We need the main wall of a clamp jaw. It joins the gripping fingers to the arm's hinge. Seen from above it has a front wall and a side wall, whose outer faces meet at a sharp corner with 112° between them. That corner is the datum, and mid-height is zero.

A finger saddle lies on the outside, 140 mm along the front and round the corner, with an inner bend radius of 34 mm. Its five M12 bolts pass through the front wall 118 and 66 mm from the corner at heights ±76, and 92 mm from it at height 0. They screw into a tapped doubler, 15 mm thick, that will be welded behind that wall. Flat cheeks 313 mm apart will be welded across top and bottom, and an inner pair 256 mm apart between the walls. At top and bottom a plate of the arm lies between outer and inner cheek, and bears on the inside of the side wall 62 to 92 mm from the corner. This and a locking pin through the cheeks take the grip, so the hinge carries none.

The hinge axis is 123 mm along the side wall and 5 mm inside its outer face. The jaw's own knuckle there is 40 mm across and 118 mm long; the arm's knuckles, also 40 mm, continue above and below. The teeth push with 25 kN, on a lever of up to 350 mm about the corner. Eight a year, used outdoors and in the sea.

At the corner the grip makes 25 kN x 0.35 m = 8.8 kN m. A 10 mm wall 313 mm high would see about 1,700 MPa if it stood alone, so it has to work as a box with its cheeks. That makes weldability matter most, and I choose S355.

One laser-cut plate with one bend gives both walls and leaves no weld in the corner. The inside radius is 24 mm, so the outside comes to 34 mm and the saddle lies on it. The front wall is 140 mm long, as the saddle is.

The side wall stops at 99 mm, 4 mm short of the arm's knuckles. Only a tongue 110 mm high goes on to the jaw's own knuckle, where it is welded. The hinge axis lies at the middle of the wall's thickness, so the tongue meets the knuckle centrally. Five 13.5 mm holes for the saddle's bolts are drilled after bending.

The part in FreeCAD (millimetres):

```python
"""Jaw box. The origin is the arm's pivot, at mid-height; the corner that is the brief's datum lies at (121, -225)."""

import math
import FreeCAD as App
import Part
from FreeCAD import Vector

ARM_T, ARM_IN = 15, 141
ARM_TOP = ARM_IN + ARM_T
HINGE = (180, -117)
KNUCKLE_D = 40
KNUCKLE_SPLIT = 59
JAW_T, JAW_IN = 10, ARM_TOP + 0.5
JAW_CORNER, JAW_FRONT_ANGLE, JAW_SIDE_ANGLE = (121, -225), 171, 59  # outer faces of the jaw box
JAW_FRONT = 140
JAW_SIDE = 99
JAW_BEND_R = 24
SADDLE_BOLTS = [(118, 76), (118, -76), (66, 76), (66, -76), (92, 0)]  # from the box's corner, and height
CLEAR = {6: 6.6, 8: 9, 10: 11, 12: 13.5, 16: 17.5, 20: 21}


def polar(r, angle, about=(0, 0)):
    return Vector(about[0] + r * math.cos(math.radians(angle)), about[1] + r * math.sin(math.radians(angle)), 0)


JAW_INWARD = polar(1, JAW_FRONT_ANGLE - 90)
SIDE_INWARD = polar(1, JAW_SIDE_ANGLE + 90)
JAW_TONGUE = (Vector(*HINGE) - Vector(*JAW_CORNER)).dot(polar(1, JAW_SIDE_ANGLE)) - KNUCKLE_D / 2 - 0.1


def folded(front, side):
    """The section of a bent sheet."""
    half = (JAW_FRONT_ANGLE - JAW_SIDE_ANGLE) / 2
    r_out = JAW_BEND_R + JAW_T
    middle = polar(1, JAW_SIDE_ANGLE + half)
    centre = polar(r_out / math.sin(math.radians(half)), JAW_SIDE_ANGLE + half, JAW_CORNER)
    front_end = polar(front, JAW_FRONT_ANGLE, JAW_CORNER)
    side_end = polar(side, JAW_SIDE_ANGLE, JAW_CORNER)

    outer = [centre - d * r_out for d in (JAW_INWARD, middle, SIDE_INWARD)]
    inner = [centre - d * JAW_BEND_R for d in (SIDE_INWARD, middle, JAW_INWARD)]
    front_in = front_end + JAW_INWARD * JAW_T
    side_in = side_end + SIDE_INWARD * JAW_T
    edges = [
        Part.LineSegment(front_end, outer[0]),
        Part.Arc(*outer),
        Part.LineSegment(outer[2], side_end),
        Part.LineSegment(side_end, side_in),
        Part.LineSegment(side_in, inner[0]),
        Part.Arc(*inner),
        Part.LineSegment(inner[2], front_in),
        Part.LineSegment(front_in, front_end),
    ]
    return Part.Face(Part.Wire([e.toShape() for e in edges]))


def extruded(face, amount):
    """Extrudes a face by amount to both sides of mid-height."""
    return face.translated(Vector(0, 0, -amount)).extrude(Vector(0, 0, 2 * amount))


box = extruded(folded(JAW_FRONT, JAW_SIDE), JAW_IN)
tongue = extruded(folded(JAW_FRONT, JAW_TONGUE), KNUCKLE_SPLIT - 4)  # tongue to the hinge
box = box.fuse(tongue).removeSplitter()

holes = []
for s, z in SADDLE_BOLTS:
    spot = polar(s, JAW_FRONT_ANGLE, JAW_CORNER) + Vector(0, 0, z)
    holes.append(Part.makeCylinder(CLEAR[12] / 2, JAW_T + 2, spot - JAW_INWARD, JAW_INWARD))
box = box.cut(holes)

result = box
Part.show(result)
```
